1,000 a year of these sliding pads are needed, two for each actuator. A pair keeps the nut from turning and steadies the rod's rear end.

Heights are measured outward from the rod's axis. The pad sits on a groove floor at 22, in a groove 15.86 wide, held by one M4 countersunk screw, 14 long with a 9 mm head, in the groove's middle. It runs in an aluminium channel, 16 wide, whose floor is at 31 and whose side walls begin at 25. Along the travel there is room for 14 mm.

Play should be 0.1 to the floor and on each side: more would let the rod tilt in its front bush, less could jam. The barrel may reach 70 °C after assembly at 20.

Expect up to 100 N on one side and little on the face, at up to 40 mm/s, without regular greasing.

Running dry on aluminium calls for a plastic with low friction that holds its size, so I choose acetal.

The play gives the sizes: 31 − 22 − 0.1 = 8.9 thick, and 16 − 0.2 = 15.8 wide. Over 50 degrees acetal grows by about 0.00011 × 50 × 15.8 = 0.09 across the width, which the 0.2 total takes. The thickness grows by 0.05 of its 0.1. Thickness therefore gets ±0.03, and the pad is faced to it last.

It is 13 long. Between the rounded corners a side bears on about 10 x 5 mm, so 100 N gives 2 MPa.

The countersink is wider than the head, so the steel sits 0.5 below the running face. The outer edges are chamfered 0.5 so that they glide over small dirt, and the corners are rounded 1.5, which a cutter leaves easily. At this number milling from plate needs no mould.

CAD program (build123d, mm):

```python
"""Guide pad. It lies on the groove's floor at z = 0, which is 22 from the rod's axis; +Z points outward, and X runs along the travel."""

from build123d import *

LEAD_IN = 0.5
CLEAR = {3: 3.4, 4: 4.5, 5: 5.5, 6: 6.6, 8: 9, 10: 11}
SUNK_HEAD = (8.96, 2.48, 2.5)  # ISO 10642 M4
CHANNEL_FLOOR = 31
CHANNEL_W = 16
PAD_PLAY = 0.1  # over each pad and on each side of it: the acetal runs free when hot, and still bears before the rod can cock in its bush
PAD_L = 13
PAD_W = CHANNEL_W - 2 * PAD_PLAY
PAD_SEAT = 22
PAD_T = CHANNEL_FLOOR - PAD_PLAY - PAD_SEAT
PAD_R = 1.5

with BuildPart() as pad:
    with BuildSketch():
        RectangleRounded(PAD_L, PAD_W, PAD_R)
    extrude(amount=PAD_T)
    chamfer(pad.edges().group_by(Axis.Z)[-1], LEAD_IN)
    with Locations((0, 0, PAD_T)):
        CounterSinkHole(CLEAR[4] / 2, SUNK_HEAD[0] / 2 + LEAD_IN, PAD_T, 90)

result = pad.part
```
